This is the moving table to which users of a vacuum nanopositioner bolt their lens or sample. Datum: centre of its clamping face, z up. That face presses a 0.2 mm spring sheet onto a carriage 5 x 25 mm, with M1.6 cap screws at (0, ±9.5) into the carriage and at (0, 0) into the drive below. Beside the carriage the sheet's leaves lie at z 0 and stay up to 0.12 mm higher when the table sinks. The table rises through a cover with a window 15.4 x 22.4 mm, corners 0.8 mm, and a top at z 2.8. Outside the window the cover's underside is at z 1.01, with free space to y ±14.7; it must stop the table after 0.11 mm of rise, with up to 40 N. Loads weigh 5 N, may overhang the cover, and use four M1.6 screws on 12 x 16 mm. Under the screw at (-6, -8) the drive's 150 V leads pass at about z -2.3. Load face flat within 15 µm. 500 a year.

Two levels of metal do the work. A keel, 5 x 25 mm, clamps the sheet. The table, 15 x 22 mm, starts 0.3 mm higher, which leaves 0.18 mm over the leaves when it has sunk fully. Its top at z 3.2 stands 0.4 mm above the cover.

The keel's ends run 1.5 mm past the table as lugs, 0.9 mm thick, and meet the cover after 1.01 - 0.9 = 0.11 mm. If one lug took all 40 N at its tip, it would bend at 40 x 1.5 / (5 x 0.9² / 6) = 89 MPa, well within aluminium 7075.

The load threads end on a floor 0.5 mm thick, 2.4 mm below the load face. Cut right through, the one at (-6, -8) would open over the 150 V leads, 3.2 + 2.3 = 5.5 mm below the load face, where a long screw could cut their insulation. The floor stops such a screw before it clamps the load, so the user notices. If the screw is tightened all the same, to some 400 N, it shears the floor at 400 / (π x 1.17 x 0.5) = 218 MPa, and 7075-T6 bears about 330. All four threads are alike, so that one length of screw serves, and a 0.5 mm vent through each floor lets the air out. The tap's lead takes two threads, which leaves 2.4 - 0.7 = 1.7 mm of full thread, just over one diameter and enough in 7075 for a load of 5 N. The user's instructions give 1.7 mm as the longest reach; washers under the heads take up any excess. Recesses 2.3 mm deep sink the three clamping heads 0.7 mm below the load.

It is milled in two set-ups, and both faces are lapped for flatness.

The model, in CadQuery:

```python
"""Platform."""

import cadquery as cq

HEIGHT = 15
BASE_T = 3.3
GUIDE_T = 0.2
FRAME_H = 8.1
FRAME_Z = BASE_T + GUIDE_T
TOP_Z = FRAME_Z + FRAME_H + GUIDE_T
THREAD = 1.6
CLEAR = 1.8
CBORE_D = 3.3
SEAT_T = 0.9  # metal under a sunk head
TABLE = (15, 22)
TABLE_R = 0.6
TABLE_EDGE = 0.1
LOAD_HOLES = (12, 16)  # pitches of four ISO M1.6 threads for the load
LOAD_FLOOR = 0.5  # metal under these threads: keeps long screws off the 150 V leads
LOAD_VENT_D = 0.5  # lets the air out through the floor
PLATFORM_T = HEIGHT - TOP_Z
KEEL_W, KEEL_L, KEEL_PROUD, KEEL_R = 5, 25, 0.3, 0.8  # clamps the upper guide; its ends are the upper stop
LEG_PITCH = 19

LEGS = [(0, -LEG_PITCH / 2), (0, LEG_PITCH / 2)]


def rounded_table(height):
    return (
        cq.Workplane("XY", origin=(0, 0, KEEL_PROUD))
        .rect(*TABLE)
        .extrude(height)
        .edges("|Z")
        .fillet(TABLE_R)
    )


table = rounded_table(PLATFORM_T - KEEL_PROUD).faces(">Z").edges().chamfer(TABLE_EDGE)

flange = (
    rounded_table(SEAT_T - KEEL_PROUD)
    .union(
        cq.Workplane("XY", origin=(0, 0, KEEL_PROUD))
        .rect(KEEL_W, KEEL_L)
        .extrude(SEAT_T - KEEL_PROUD)
    )
    .edges("|Z")
    .sort(lambda e: e.Center().Length)[:4]  # the inner corners between keel and table
    .fillet(KEEL_R)
)

keel = cq.Workplane("XY").box(KEEL_W, KEEL_L, KEEL_PROUD, centered=(True, True, False))

# the outer two head recesses run out at the edge
center_recess = cq.Workplane("XY", origin=(0, 0, SEAT_T)).circle(CBORE_D / 2).extrude(PLATFORM_T)
end_recesses = (
    cq.Workplane("XY", origin=(0, 0, SEAT_T))
    .pushPoints([(0, -KEEL_L / 2), (0, KEEL_L / 2)])
    .slot2D(KEEL_L - LEG_PITCH + CBORE_D, CBORE_D, 90)
    .extrude(PLATFORM_T)
)

platform = (
    table.union(flange)
    .union(keel)
    .cut(center_recess)
    .cut(end_recesses)
    .faces(">Z")
    .workplane(origin=(0, 0, PLATFORM_T))
    .pushPoints([(0, 0), *LEGS])
    .hole(CLEAR)
    .faces(">Z")
    .workplane(origin=(0, 0, PLATFORM_T))
    .rarray(*LOAD_HOLES, 2, 2)
    .cskHole(THREAD, THREAD + 2 * TABLE_EDGE, 90, PLATFORM_T - KEEL_PROUD - LOAD_FLOOR)
    .faces(">Z")
    .workplane(origin=(0, 0, PLATFORM_T))
    .rarray(*LOAD_HOLES, 2, 2)
    .hole(LOAD_VENT_D)
)

result = platform
```
